When a drone arm is folded, something must keep it from swinging out in transport. This clip sits on the arm's fixed tube and catches the folded part.

Datum: x outward along the fixed 80 mm tube, z up, hinge pin at x 0, y 25. The tube is free inboard of x −123. A separate strap grips it from the −y side, with M4 screws at x −138 ±8, z ±49. The folded part is a sleeve 87 mm across, at the same height. Its axis passes through x −70, y 130 and lies at 135 degrees to x. It swings in about the pin. A bonded rubber liner, 4.2 thick and 24 wide, does the snapping with its own lips.

The hinge carries the arm's weight. Expect sun, dirt and cold. Quantity: 2000 a year.

Two round seats at 45 degrees to each other, in 2000 pieces a year, ask for a moulding. I choose glass-filled nylon for stiffness and toughness.

The jaw has a radius of 47.8 mm for the liner and is 26 mm wide. Its opening is about 91 mm, so the 87 mm sleeve passes the nylon freely. Only the rubber gives way, and the stiff nylon never has to flex.

The other end is half a clamp, bored 79.94 mm to grip the tube. It stops 0.5 mm short of the tube's middle, so the screws can close it. Its ears are 4 mm thick.

The body is pulled from the mould along the jaw's axis. It is cored out from one side to 3 mm walls with 2.2 mm ribs, which avoids thick sections that would sink. The screw holes run across that direction, so they are drilled afterwards and the mould needs no slides.

CAD program (CadQuery, mm):

```python
"""Stowage clip, drawn about its jaw.

The origin lies on the folded sleeve's axis, at x -70, y 130 from the brief's datum, which is called the hinge's coordinates below.
Here x runs along that sleeve away from the pin, y toward the fixed tube, and z up.
"""

import math
import cadquery as cq


def tan(degrees):
    return math.tan(math.radians(degrees))


CLEAR = {3: 3.4, 4: 4.5, 5: 5.5, 6: 6.6, 8: 9, 10: 11}  # clearance holes
CORE_DRAFT = 0.6
TUBE_D = 80
HINGE_Y = 25
FOLD = 135
CLIP_AT, CLIP_T, CLIP_X, CLIP_SPLIT = 124, 26, (-153, -123.5), 0.5
CLIP_BORE = TUBE_D - 0.06  # grips the tube as its screws close the split
CLIP_OUTLINE = [(-25, 52), (-1, 65), (5, 65), (104, 45), (175, 45)]
CLIP_JAW_R, CLIP_THROAT, CLIP_LIP = 47.8, -14.5, (-25, 48)
CLIP_WALL, CLIP_RIB, CLIP_RIB_Z, CLIP_RIB_Y = 3, 2.2, (-21, 0, 21), (76, 104)
CLIP_EAR_T, CLIP_EAR_Z, CLIP_SCREW_Z, CLIP_SCREW_PITCH = 4, 54, 49, 16
SIDES = (1, -1)
FAR = 400  # longer than any moulding or casting


def mirrored_across(half):
    """An outline from its half on the positive side of the second axis."""
    return [*half, *[(a, -b) for a, b in reversed(half)]]


def closed(points):
    return [*points, points[0]]


JAW = (
    cq.Location((0, HINGE_Y, 0))
    * cq.Location((0, 0, 0), (0, 0, 1), FOLD)
    * cq.Location((CLIP_AT, -HINGE_Y, 0))
)
THROAT_Z = math.sqrt(CLIP_JAW_R**2 - CLIP_THROAT**2)
CLIP_SCREWS = [(sum(CLIP_X) / 2 + a * CLIP_SCREW_PITCH / 2, b * CLIP_SCREW_Z) for a in SIDES for b in SIDES]


def in_jaw(x, y):
    """A place in the hinge's coordinates, in the clip's."""
    place = (JAW.inverse * cq.Location((x, y, 0))).toTuple()[0]
    return place[0], place[1]


def clip_elbow(x, face):
    """Where the collar's face at the hinge's x meets the jaw's face at the clip's x."""
    (ax, ay), (bx, by) = in_jaw(x, 0), in_jaw(x, 1)
    return face, ay + (by - ay) * (face - ax) / (bx - ax)


def clip_seat(d):
    middle = JAW.inverse * cq.Location((sum(CLIP_X) / 2, 0, 0)) * cq.Location((0, 0, 0), (0, 1, 0), 90)
    return cq.Workplane(cq.Plane(middle)).circle(d / 2).extrude(60, both=True)


def jaw_opening():
    half, flare = CLIP_T / 2, CLIP_T * tan(CORE_DRAFT)
    slope = (CLIP_LIP[1] - THROAT_Z) / (CLIP_THROAT - CLIP_LIP[0])
    throat = (
        cq.Workplane("YZ", origin=(half, 0, 0))
        .polyline(mirrored_across([
            (CLIP_THROAT + 5, THROAT_Z - 5 * slope + flare),
            (CLIP_LIP[0] - 5, CLIP_LIP[1] + 5 * slope + flare),
        ]))
        .close()
        .extrude(-CLIP_T, taper=CORE_DRAFT)
    )
    return (
        cq.Workplane("XY")
        .polyline([(-half, 0), (-half, CLIP_JAW_R), (half, CLIP_JAW_R + flare), (half, 0)])
        .close()
        .revolve(360, (0, 0, 0), (1, 0, 0))
        .union(throat)
    )


def clip_moulding():
    half, (back, front) = CLIP_T / 2, CLIP_X
    deep = -in_jaw(front, CLIP_SPLIT)[0] + 2
    tip = CLIP_OUTLINE[0][0] - 5
    side = mirrored_across([(y, z + (deep - half) * tan(CORE_DRAFT)) for y, z in CLIP_OUTLINE])

    cells = (
        cq.Sketch()
        .polygon(closed(mirrored_across([(y, z - CLIP_WALL) for y, z in CLIP_OUTLINE])))
        .circle(CLIP_JAW_R + CLIP_WALL, mode="s")
        .polygon(
            closed(mirrored_across([(y, z + CLIP_WALL) for y, z in ((CLIP_THROAT, THROAT_Z), CLIP_LIP)])),
            mode="s",
        )
        .push([(0, z) for z in CLIP_RIB_Z])
        .rect(FAR, CLIP_RIB, mode="s")
        .reset()
        .push([(y, 0) for y in CLIP_RIB_Y])
        .rect(CLIP_RIB, FAR, mode="s")
        .reset()
        .clean()
        .vertices()
        .fillet(1.5)
        .reset()
    )

    floor, inner = CLIP_WALL - half, front - CLIP_WALL
    pocket_depth = (
        cq.Workplane("XY")
        .polyline([
            (floor, tip),
            (half + 5, tip),
            (half + 5, 190),
            in_jaw(back - 30, CLIP_SPLIT + CLIP_EAR_T),
            in_jaw(inner, CLIP_SPLIT + CLIP_EAR_T),
            clip_elbow(inner, floor),
        ])
        .close()
        .extrude(80, both=True)
    )
    pockets = (
        cq.Workplane("YZ", origin=(half + 1, 0, 0))
        .placeSketch(cells)
        .extrude(-deep - half, taper=CORE_DRAFT)
        .intersect(pocket_depth)
        .cut(clip_seat(TUBE_D + 2 * CLIP_WALL))
    )

    ear_sides = (
        cq.Workplane("YZ", origin=(-deep, 0, 0))
        .center(140, 0)
        .rect(80, 2 * CLIP_EAR_Z)
        .extrude(deep, taper=CORE_DRAFT)
    )
    ears = (
        cq.Workplane("XY")
        .polyline([
            in_jaw(back, CLIP_SPLIT),
            in_jaw(front, CLIP_SPLIT),
            in_jaw(front, CLIP_SPLIT + CLIP_EAR_T),
            in_jaw(back, CLIP_SPLIT + CLIP_EAR_T),
        ])
        .close()
        .extrude(CLIP_EAR_Z + 1, both=True)
        .intersect(ear_sides)
    )

    outline = (
        cq.Workplane("YZ", origin=(-deep, 0, 0))
        .polyline(side)
        .close()
        .extrude(deep + CLIP_T, taper=CORE_DRAFT)
    )
    return (
        cq.Workplane("XY")
        .polyline([
            (-half, tip),
            (half, tip),
            clip_elbow(back, half),
            in_jaw(back, CLIP_SPLIT),
            in_jaw(front, CLIP_SPLIT),
            clip_elbow(front, -half),
        ])
        .close()
        .extrude(80, both=True)
        .intersect(outline)
        .union(ears)
        .cut(jaw_opening())
        .cut(clip_seat(CLIP_BORE))
        .cut(pockets)
    )


screw_holes = (
    cq.Workplane(cq.Plane(JAW.inverse * cq.Location((0, 0, 0), (1, 0, 0), -90)))
    .pushPoints(CLIP_SCREWS)
    .circle(CLEAR[4] / 2)
    .extrude(CLIP_SPLIT + CLIP_EAR_T + 0.1)
)

result = clip_moulding().cut(screw_holes)
```
